- Flooded tail of an underwater vehicle; it stays on the rear cap as that is drawn out of the hull's skin.
- Datum: hull axis, y aft from the nose seam, x sideways, z up.
- Cap: 184.8 mm step, y = 1052.5 to 1072. At y = 1062: M4 at 30 and 150°, 12 mm sleeves at 210, 270 and 330°. A cord locks the cap in the hull; pliers take its end from above, in a 12 mm pocket at x = -19.4 (starboard), y = 1055.8.
- Skin: bore 195 mm, outside 200, ends at y = 1199; cut out round the hatch, and 136 mm wide under the thruster.
- Upright thruster cartridge 86 × 44 mm at y = 1152, centred on z = 21, out upward under a screwed grille.
- Hatch on top: 124 mm wide, y = 1072 to 1270, four M4.
- Wing feet on flats at x = ±90: screws at y = 1211 and 1237, z = ±32; 16 mm plugs pass at y = 1287.
- Bumper arms 13 × 18 mm: outer faces x = ±72, top z = -47, screws at y = 1240 and 1280. Lift 250 N at y = 1424, shared with the skids.
- Switch and socket, 20 mm bodies: end face y = 1300, x = ±26, z = -14.
- M6 studs: pinger (0, 1094, -20), trim (0, 1241, -62).
- 20 a year.

So many seats face different ways that the tail is printed in PA12 powder as one piece and painted; a mould would need slides on every side.

Its front is a lip of 193 mm outside, between cap and skin. The two M4 heads are sunk 1.7 mm into it and reach 97 mm radius. That is 0.5 mm inside the skin's bore, so cap and tail draw out together.

The thruster drops into an 86.6 mm bore with a keyway. Below it, bars 9 mm deep stand over a bell mouth that widens from 82 to 132 mm, which eases the flow in and out.

Under the hatch are two windows. A bridge between them, from y = 1126 to 1200, steadies the top of the tunnel. The shell is solid behind the wing flats and over the bumper's channels, where thrust and lifting forces enter. The pinger's shelf grows from the tunnel wall. Openings in the end face, a keel drain and side holes let water through. The keel drain lies behind the bell mouth, though, whose wall alone would hold back some 45 ml of sea water against the cap when the vehicle stands ashore. So a 5 mm hole runs fore and aft through the front of that wall, at x = 0, z = -90, and lets this water out into the bell mouth.

The part in CadQuery (millimetres):

```python
"""Tail shell."""

from math import cos, radians, sin
import cadquery as cq

SKIN_SCREWS = (30, 150)  # degrees round the hull from port, at both caps
SADDLE_SCREWS = (210, 270, 330)
TUBE_FROM = 30
TUBE_L = 444
TUBE_WALL = 6
RING_L = 128
MID = TUBE_FROM + TUBE_L + RING_L / 2
CORD_AT = 7
CORD_W = 3.2
CORD_MID = CORD_AT + CORD_W / 2
FEED_FLOOR, FEED_TURN_X, FEED_BEND_R, FEED_ANGLE, FEED_RUN = 88, -10, 30, 50, 10  # the cord leaves under the tube's lip, by a channel in the spigot
GRIP_D = 12  # pliers take the cord's tail in a pocket at the channel's end
CAP_FACE = 26
CAP_SCREW_AT = 16
STEP_R, REAR_LAND = 92.4, 6.5  # rear cap, under the tail's lip
SLEEVE_SEAT_D = 12.5
TAIL_SCREW_SINK = 1.7  # the heads pass under the skin, so the tail stays on its cap as that is drawn
PLUG_R = 8
TRIM_PAD_R = 14
INSERT_L = 10
TRIM_STUD = (0, 1241, -62)
SHELL_WALL = 4
TAIL_TUNNEL_Y = 1152
TUNNEL_R, TUNNEL_WALL_R = 41, 46.5
BAR_W, BAR_PITCH, BAR_DEPTH, BAR_ANGLE = 1.8, 16.5, 9, 45
LINER_R = 43
LINER_L = 44
LINER_MID = 4
KEY_W, KEY_R, KEY_L = 14, 48.7, 18  # at the cone's end only, so a liner goes in one way; its lead goes down the keyway ahead of it
EAR_AT, EAR_R, EAR_Z = 48.5, 6, 58  # a screwed grille's ears
PLUG_WAY_R, PLUG_WAY_Z = PLUG_R + 0.5, 38  # a motor's plug passes, and its lead slides down a slot
PLAY = 0.3  # between printed pieces
FLOOR = 3  # under a screw's head
LEAD_Z = 3
WET_CABLE = 5
STERN_Y = 1287
FOOT_SCREWS = (1211, 1237)
FOOT_SCREW_Z = 32
TAIL_R, TAIL_FROM, TAIL_END, TAIL_FLAT, TAIL_SPIGOT_R = 100, 1200.5, 1300, 90, 96.5
TAIL_DRAIN_Y, TAIL_FLOOD = 1224, (-28, 1212)  # under the keel; angle and y of a countersunk hole on each side
BELL_DRAIN_Z = -90  # through the front of the bell mouth's wall, which would dam the keel at the cap
HATCH_HALF_W, HATCH_FROM, HATCH_TO, HATCH_CORNER_R, HATCH_LEDGE = 62, 1072, 1270, 12, 6  # over plugs, anode, tunnel and trim
HATCH_ANGLE = 57
HATCH_SCREWS = (1135, 1190)
BRIDGE = (1126, 1200)
TAIL, TAIL_TANGENTS = [(TAIL_R, 1235), (93, 1275), (70, TAIL_END)], ((0, 1), (-1, 0.35))
TAIL_LINER_Z, BELL_MOUTH = 21, [(TUNNEL_R, -32), (54, -56), (66, -70)]
TAIL_BLOCK_Y, TAIL_BLOCK_Z, TAIL_BLOCK_R = (1218, 1298), (-58, 12), 15
TAIL_RECESS, TAIL_RECESS_SIZE = (1266, -42), (18, 8)  # in the block's side: y, z
PANEL_X = 26
PANEL_Z = -14
PANEL_EAR = 17
PANEL_BODY_R = 10
PINGER_Y = 1094
PINGER_Z = -20
PINGER_R = 9.5
SHELF_H = 16
BUMPER_HALF_W, BUMPER_ARM_Y, BUMPER_BAR, BUMPER_TOP = 72, 1216, 13, -47
STERN_BUMPER_SCREWS = (1240, 1280)
CLEAR = {3: 3.4, 3.5: 4, 4: 4.5, 4.2: 4.7, 5: 5.5, 6: 6.6}
PILOT = {3.5: 2.7, 4.2: 3.3}
SUNK_HEAD = {3: 6.72, 4: 8.96, 6: 13.44}  # ISO 10642


def radial(angle, y, r):
    """On the hull at that angle from port, z pointing outward and x aft."""
    out = cq.Vector(cos(radians(angle)), 0, sin(radians(angle)))
    return cq.Plane(out * r + cq.Vector(0, y, 0), (0, 1, 0), out)


def forward(y, x=0, z=0):
    return cq.Plane((x, y, z), (1, 0, 0), (0, -1, 0))


def aftward(y, x=0, z=0):
    return cq.Plane((x, y, z), (-1, 0, 0), (0, 1, 0))


def outboard(x, y=0, z=0):
    return cq.Plane((x, y, z), (0, 1, 0), (1, 0, 0))


def downward(z, x=0, y=0):
    return cq.Plane((x, y, z), (1, 0, 0), (0, 0, -1))


def both_sides(plane):
    """A plane on the port side, and its twin to starboard."""
    flip = lambda v: (-v.x, v.y, v.z)
    return [plane, cq.Plane(flip(plane.origin), flip(plane.xDir), flip(plane.zDir))]


def placed(tool, planes):
    """Copies of a tool, one on each plane."""
    return cq.Workplane(obj=cq.Compound.makeCompound([tool.val().moved(cq.Location(plane)) for plane in planes]))


def rod(r, low, high):
    """A cylinder about z."""
    return cq.Workplane(origin=(0, 0, low)).circle(r).extrude(high - low)


def turned(profile):
    """A solid about z from (radius, z) corners."""
    return cq.Workplane("XZ").polyline(profile).close().revolve(360, (0, 0, 0), (0, 1, 0))


def screw_hole(d, depth, head_d, reach=30):
    """Clearance hole under a head that seats at z = 0, and the room over it."""
    return turned([(0, reach), (head_d / 2, reach), (head_d / 2, 0), (CLEAR[d] / 2, 0), (CLEAR[d] / 2, -depth), (0, -depth)])


def sunk_hole(d, depth):
    head = SUNK_HEAD[d] / 2
    return turned([(0, 1), (head + 1, 1), (CLEAR[d] / 2, CLEAR[d] / 2 - head), (CLEAR[d] / 2, -depth), (0, -depth)])


def pilot_hole(d, depth):
    return rod(PILOT[d] / 2, -depth, 0.5)


def grille_cells(r):
    """The openings between a grille's bars."""
    cells = rod(r, 0, BAR_DEPTH)
    for turn in (BAR_ANGLE, BAR_ANGLE + 90):
        bars = cq.Workplane().rarray(BAR_PITCH, 1, 4, 1).rect(BAR_W, 3 * r).extrude(BAR_DEPTH)
        cells = cells.cut(bars.rotate((0, 0, 0), (0, 0, 1), turn))
    return cells


def feed_end(y):
    """The end of the cord's channel at that height, with z outward from the tube's end."""
    turn, bend = radians(FEED_ANGLE), cq.Vector(FEED_TURN_X, y, -CORD_MID)
    out = bend + cq.Vector(sin(turn), 0, 1 - cos(turn)) * FEED_BEND_R
    return out + cq.Vector(cos(turn), 0, sin(turn)) * FEED_RUN


GRIP = feed_end(FEED_FLOOR)


def trim_pad():
    """A pedestal that grows from the floor of a shell, with the hole for its stud's insert."""
    return rod(TRIM_PAD_R, -50, 0).cut(rod(3.5, -INSERT_L - 2, 0)).translate(TRIM_STUD)


CAP_SCREW_Y = 2 * MID - TUBE_FROM + CAP_SCREW_AT


def hatch_block(play, z, height):
    """The hatch's outline, extruded upward from z."""
    return (
        cq.Workplane(origin=(0, (HATCH_FROM + HATCH_TO) / 2, z))
        .rect(2 * (HATCH_HALF_W + play), HATCH_TO - HATCH_FROM + 2 * play)
        .extrude(height)
        .edges("|Z")
        .fillet(HATCH_CORNER_R + play)
    )


TAIL_WELL = (0, TAIL_TUNNEL_Y, TAIL_LINER_Z)
EARS = [(EAR_AT * cos(radians(a)), EAR_AT * sin(radians(a))) for a in (135, 225)]


def liner_key(play, z, height):
    """The liner's key, from the axis outward."""
    return cq.Workplane(origin=(-(KEY_R + play) / 2, 0, z)).rect(KEY_R + play, KEY_W + 2 * play).extrude(height)


def well_wall():
    return (
        rod(TUNNEL_WALL_R, -200, 200)
        .union(liner_key(TUNNEL_WALL_R - LINER_R, -200, 400))
        .union(cq.Workplane(origin=(0, 0, EAR_Z - 16)).pushPoints(EARS).circle(EAR_R + 3).extrude(80))
    )


def well_seat():
    """Room for liner and screwed grille, with the lead's way and the grille's screws."""
    lead = LINER_MID - LEAD_Z
    return (
        rod(LINER_R + PLAY, -LINER_L / 2, 200 - LINER_L / 2)
        .union(liner_key(PLAY, LINER_L / 2 - KEY_L - PLAY, 150))
        .union(cq.Workplane(origin=(0, 0, EAR_Z)).pushPoints(EARS).circle(EAR_R + PLAY).extrude(80))
        .union(placed(pilot_hole(3.5, 12), [cq.Plane((x, y, EAR_Z), (1, 0, 0), (0, 0, 1)) for x, y in EARS]))
        .union(
            cq.Workplane("YZ")
            .center(0, (lead + PLUG_WAY_Z) / 2)
            .slot2D(PLUG_WAY_Z - lead + WET_CABLE + 3, WET_CABLE + 3, 90)
            .extrude(-55)
        )
        .union(cq.Workplane("YZ").center(0, PLUG_WAY_Z).circle(PLUG_WAY_R).extrude(-55))
    )


REAR_FACE = 2 * MID - TUBE_FROM + CAP_FACE
TAIL_SEATS = [radial(a, CAP_SCREW_Y, TAIL_SPIGOT_R - TAIL_SCREW_SINK) for a in SKIN_SCREWS]


def hull_solid(curve, tangents, corners):
    """A solid about the hull's axis from a curve of (radius, y) and the corners that close it."""
    return (
        cq.Workplane()
        .spline(curve, tangents=tangents)
        .polyline(corners, includeCurrent=True)
        .close()
        .revolve(360, (0, 0, 0), (0, 1, 0))
    )


def tail_body():
    lip = REAR_FACE - CAP_FACE + REAR_LAND + PLAY
    return hull_solid(TAIL, TAIL_TANGENTS, [
        (0, TAIL_END), (0, lip), (TAIL_SPIGOT_R - 1.5, lip), (TAIL_SPIGOT_R, lip + 2.5), (TAIL_SPIGOT_R, TAIL_FROM), (TAIL_R, TAIL_FROM),
    ])


def hatch_envelope(sink):
    """The hull's outside from the rear cap to the end face, lowered by so much."""
    curve = [(r - sink, y) for r, y in TAIL]
    return hull_solid(curve, TAIL_TANGENTS, [(0, TAIL_END), (0, REAR_FACE - CAP_FACE), (TAIL_R - sink, REAR_FACE - CAP_FACE)])


def over_ledge(play):
    """The room above the hatch's underside."""
    return hatch_block(play, 0, TAIL_R + 5).cut(hatch_envelope(TAIL_R - TAIL_SPIGOT_R))


HATCH_SEATS = [radial(a, y, TAIL_SPIGOT_R) for a in (HATCH_ANGLE, 180 - HATCH_ANGLE) for y in HATCH_SCREWS]


def hatch_windows():
    """One ahead of the tunnel and one behind it; a bridge between them steadies the tunnel's top."""
    low = TAIL_R / 2
    tunnel = cq.Workplane(origin=(0, TAIL_TUNNEL_Y, low))
    return (
        hatch_block(-HATCH_LEDGE, low, TAIL_R)
        .cut(cq.Workplane(origin=(0, sum(BRIDGE) / 2, low)).rect(2 * TAIL_R, BRIDGE[1] - BRIDGE[0]).extrude(TAIL_R))
        .cut(tunnel.circle(TUNNEL_WALL_R + 0.5).extrude(TAIL_R))
        .cut(cq.Workplane(origin=(0, TAIL_TUNNEL_Y, low)).pushPoints(EARS).circle(EAR_R + 3.5).extrude(TAIL_R))
    )


def bell_mouth(wall):
    return turned([
        (0, BELL_MOUTH[0][1] + wall), *((r + wall, z + wall) for r, z in BELL_MOUTH), (BELL_MOUTH[-1][0] + wall, -120), (0, -120),
    ]).translate((0, TAIL_TUNNEL_Y, 0))


def tail_room():
    bore = STEP_R + 0.2
    curve = [(bore, TAIL[0][1]), (86, 1274), (68, TAIL_END - SHELL_WALL)]
    room = hull_solid(curve, ((0, 1), (-1, 0.5)), [
        (0, curve[-1][1]), (0, REAR_FACE - CAP_FACE), (bore, REAR_FACE - CAP_FACE), (bore, REAR_FACE),
        (bore - 4, REAR_FACE), (bore - 4, REAR_FACE + 4), (bore, REAR_FACE + 8),
    ])
    room = room.cut(well_wall().translate(TAIL_WELL)).cut(bell_mouth(3.5)).cut(trim_pad())
    room = room.cut(placed(rod(6, -11, 0), HATCH_SEATS))
    # the pinger's shelf grows from the tunnel's wall
    room = room.cut(
        cq.Workplane(origin=(0, PINGER_Y + PINGER_R, PINGER_Z)).slot2D(4 * PINGER_R, 2 * PINGER_R, 90).extrude(-SHELF_H)
    )
    # solid under the wings and over the bumper's arms
    for side in (1, -1):
        room = room.cut(
            cq.Workplane(aftward(TAIL_FROM - 3.5))
            .polyline([(side * x, z) for x, z in ((54, -100), (110, -100), (110, 100), (75, 100), (75, -29), (54, -29))])
            .close()
            .extrude(110)
        )
    return room.cut(
        cq.Workplane(forward(TAIL_END, 0, PANEL_Z))
        .pushPoints([(-PANEL_X, 0), (PANEL_X, 0)])
        .slot2D(2 * PANEL_EAR + 14, 2 * PANEL_BODY_R + 8, 90)
        .extrude(12)
    )


def stern_bumper_seats():
    return [at for y in STERN_BUMPER_SCREWS for at in both_sides(downward(BUMPER_TOP, BUMPER_HALF_W - BUMPER_BAR / 2, y))]


def wing_seats():
    return [at for y in FOOT_SCREWS for z in (FOOT_SCREW_Z, -FOOT_SCREW_Z) for at in both_sides(outboard(TAIL_FLAT, y, z))]


(block_from, block_to), (block_low, block_high) = TAIL_BLOCK_Y, TAIL_BLOCK_Z
bars = BELL_MOUTH[0][1]

tail = tail_body().union(
    cq.Workplane(origin=(0, (block_from + block_to) / 2, block_low))
    .rect(2 * TAIL_FLAT, block_to - block_from)
    .extrude(block_high - block_low)
    .edges("|Z")
    .fillet(TAIL_BLOCK_R)
)
tail = tail.cut(placed(cq.Workplane().box(120, 120, 20, centered=(False, True, False)), both_sides(outboard(TAIL_FLAT, TAIL_FROM))))
tail = tail.cut(placed(cq.Workplane().slot2D(*TAIL_RECESS_SIZE, 90).extrude(-FLOOR), both_sides(outboard(TAIL_FLAT, *TAIL_RECESS))))
tail = tail.cut(tail_room())

# Ledge, windows and inserts of the hatch
aft = cq.Workplane().box(3 * TAIL_R, TAIL_R, 3 * TAIL_R, centered=(True, False, True)).translate((0, TAIL_FROM, 0))
tail = tail.cut(over_ledge(PLAY).intersect(aft))
tail = tail.cut(hatch_windows())
tail = tail.cut(placed(rod(2.5, -12, 12), HATCH_SEATS))

# Tunnel, with its lower grille above the bell mouth
tail = tail.cut(well_seat().translate(TAIL_WELL)).cut(bell_mouth(0))
tail = tail.cut(rod(TUNNEL_R, 0, 40).translate((0, TAIL_TUNNEL_Y, bars + BAR_DEPTH)))
tail = tail.cut(grille_cells(TUNNEL_R).translate((0, TAIL_TUNNEL_Y, bars)))

# Channels for the bumper's arms
channel = cq.Workplane().box(
    BUMPER_BAR + 2 * PLAY, TAIL_END + 10 - BUMPER_ARM_Y + 2 * PLAY, 60, centered=(True, True, False)
)
tail = tail.cut(placed(channel, both_sides(downward(BUMPER_TOP, BUMPER_HALF_W - BUMPER_BAR / 2, (BUMPER_ARM_Y + TAIL_END + 10) / 2))))
tail = tail.cut(placed(pilot_hole(4.2, 16), stern_bumper_seats()))

# Wings and their leads
tail = tail.cut(placed(pilot_hole(4.2, 16), wing_seats()))
tail = tail.cut(placed(rod(PLUG_WAY_R, -30, 0), both_sides(outboard(TAIL_FLAT, STERN_Y))))

# Switch, socket and flooding holes in the end face
tail = tail.cut(placed(rod(PANEL_BODY_R + PLAY, -14, 0), [aftward(TAIL_END, x, PANEL_Z) for x in (-PANEL_X, PANEL_X)]))
tail = tail.cut(placed(
    pilot_hole(3.5, 13),
    [aftward(TAIL_END, x, PANEL_Z + z) for x in (-PANEL_X, PANEL_X) for z in (-PANEL_EAR, PANEL_EAR)],
))
tail = tail.cut(placed(rod(6, -6, 6), [aftward(TAIL_END, 0, z) for z in (-56, 56)]))
tail = tail.cut(placed(rod(2.5, -15, 15), [downward(-TAIL_R, 0, TAIL_DRAIN_Y)]))
tail = tail.cut(placed(rod(2.5, 0, 6), [forward(TAIL_TUNNEL_Y - BELL_MOUTH[-1][0] + 1, 0, BELL_DRAIN_Z)]))
tail = tail.cut(placed(sunk_hole(4, 45), both_sides(radial(*TAIL_FLOOD, TAIL_R))))
for angles, d in ((SKIN_SCREWS, CLEAR[4]), (SADDLE_SCREWS, SLEEVE_SEAT_D)):
    tail = tail.cut(placed(rod(d / 2, -6, 6), [radial(a, CAP_SCREW_Y, TAIL_SPIGOT_R) for a in angles]))
tail = tail.cut(placed(screw_hole(4, 1, 8.6, 6), TAIL_SEATS))

# Notch over the cord's pocket, and the pinger's insert
tail = tail.cut(rod(GRIP_D / 2 + 2, 0, 2 * TUBE_WALL).translate((-GRIP.x, REAR_FACE - CAP_FACE + GRIP.z, GRIP.y)))
tail = tail.cut(rod(3.5, -INSERT_L - 2, 0).translate((0, PINGER_Y, PINGER_Z)))

result = tail
```
